Two identical worm gear motors aim a ball launcher, one for each axis. Each needs a pinion on its output shaft.
- Shaft: 6 mm, with a flat 2.5 mm from its centre; it ends 12 mm from the motor's face. A mounting plate takes up the first 2 mm on one axis and 3 mm on the other.
- Mating gear: glass-filled nylon, part of a 144-tooth wheel, module 1, 20° pressure angle. Its axis is 81 mm away, and its teeth lie 5.5 to 13 mm from the motor's face.
- Backlash of the pair: about 0.25 mm, since the nylon swells.
- Torque: 0.35 N m running, 0.75 peak, and 2.4 if someone forces the machine round by hand.
- Runs dry, in dust and dew.
- 8,000 a year.

The centre distance leaves 2 x 81 - 144 = 18 teeth. That is just above the 17 at which a 20° tooth is undercut, so the standard profile works as it is.

At 8,000 a year I press and sinter it in steel: teeth and flatted bore come out of one die, with no cutting. Pressing suits a plain prism, so there is no hub, flange or cross hole for a grub screw. The flat transmits the torque, and retaining compound keeps the gear on the shaft. Bare sintered steel would rust in the dew, and the rust would grind the nylon, so the pinion is steam-treated after sintering, which fills its pores with hard oxide.

It is 6.5 mm wide and ends flush with the shaft, so its whole width meets the nylon gear. A forced 2.4 N m, taken at the tip of one tooth, gives 244 N on a lever of 2.09 mm above the root. With sharp root corners the tooth would be 1.47 mm thick there, and bend with 6 x 244 x 2.09 / (6.5 x 1.47²) = about 218 MPa. Sharp corners can double that and reach the 400 MPa or so at which common sintered steel breaks, so they are rounded to a radius of 0.25 mm. The weakest section then lies in the fillet, 1.96 mm below the load and 1.52 mm thick. It bends with 6 x 244 x 1.96 / (6.5 x 1.52²) = about 191 MPa, or 267 with the fillet's stress factor of 1.4, which sintered copper steel bears. The nylon teeth clear the fillet, as their tips stay 0.25 mm off the root. Between bore and tooth root there are 4.7 mm of metal. Each tooth is 0.125 mm thinner than nominal, half of the backlash.

The model, in FreeCAD:

```python
"""Pinion, of steam-treated sintered steel. z = 0 is at the shaft's end, 12 mm from the motor's face, and z points toward the motor."""

import FreeCAD as App
import Part
from FreeCAD import Vector
from math import atan2, cos, degrees, hypot, radians, sin, sqrt

MODULE = 1
PINION_TEETH = 18
BACKLASH = 0.25
PINION_W = 6.5
ROOT_R = 0.25  # in the corners between the teeth; it ends below the reach of the nylon tips
GEAR_SHAFT = 6
GEAR_FLAT = 2.5


def polar(r, angle):
    return Vector(r * cos(radians(angle)), r * sin(radians(angle)), 0)


def tooth_flanks(teeth, angle):
    """Points up one involute flank and down the other, for a tooth centred on angle."""
    pitch = MODULE * teeth / 2
    base, root, tip = pitch * cos(radians(20)), pitch - 1.25 * MODULE, pitch + MODULE
    involute = lambda r: degrees(sqrt((r / base) ** 2 - 1) - atan2(sqrt(r * r - base * base), base))
    half = lambda r: 90 / teeth - degrees(BACKLASH / 4 / pitch) + involute(pitch) - involute(max(r, base))
    radii = [root] + [base + (tip - base) * k / 2 for k in range(3)]
    return [polar(r, angle - half(r)) for r in radii], [polar(r, angle + half(r)) for r in reversed(radii)]


def draw_teeth(teeth, angles):
    flanks = [tooth_flanks(teeth, angle) for angle in angles]
    edges = []
    for k, (up, down) in enumerate(flanks):
        following = flanks[(k + 1) % len(flanks)][0]
        edges += [
            Part.LineSegment(up[0], up[1]).toShape(),
            Part.Arc(up[1], up[2], up[3]).toShape(),
            Part.LineSegment(up[3], down[0]).toShape(),
            Part.Arc(down[0], down[1], down[2]).toShape(),
            Part.LineSegment(down[2], down[3]).toShape(),
            Part.LineSegment(down[3], following[0]).toShape(),
        ]
    return Part.Wire(edges)


def flatted(d, flat, length):
    """Shaft with a flat toward +x."""
    shaft = Part.makeCylinder(d / 2, length)
    return shaft.cut(Part.makeBox(d, d, length, Vector(flat, -d / 2, 0)))


def toothed_blank():
    profile = draw_teeth(PINION_TEETH, [360 / PINION_TEETH * (k + 0.5) for k in range(PINION_TEETH)])
    blank = Part.Face(profile).extrude(Vector(0, 0, PINION_W))
    corners = [
        e for e in blank.Edges
        if abs(e.CenterOfMass.z - PINION_W / 2) < 1e-3
        and hypot(e.CenterOfMass.x, e.CenterOfMass.y) < MODULE * (PINION_TEETH / 2 - 1)
    ]
    return blank.makeFillet(ROOT_R, corners)


# the flat drives; retaining compound keeps a pinion on
DRIVE_BORE = flatted(GEAR_SHAFT + 0.05, GEAR_FLAT + 0.02, PINION_W)

result = toothed_blank().cut(DRIVE_BORE)
Part.show(result)
```
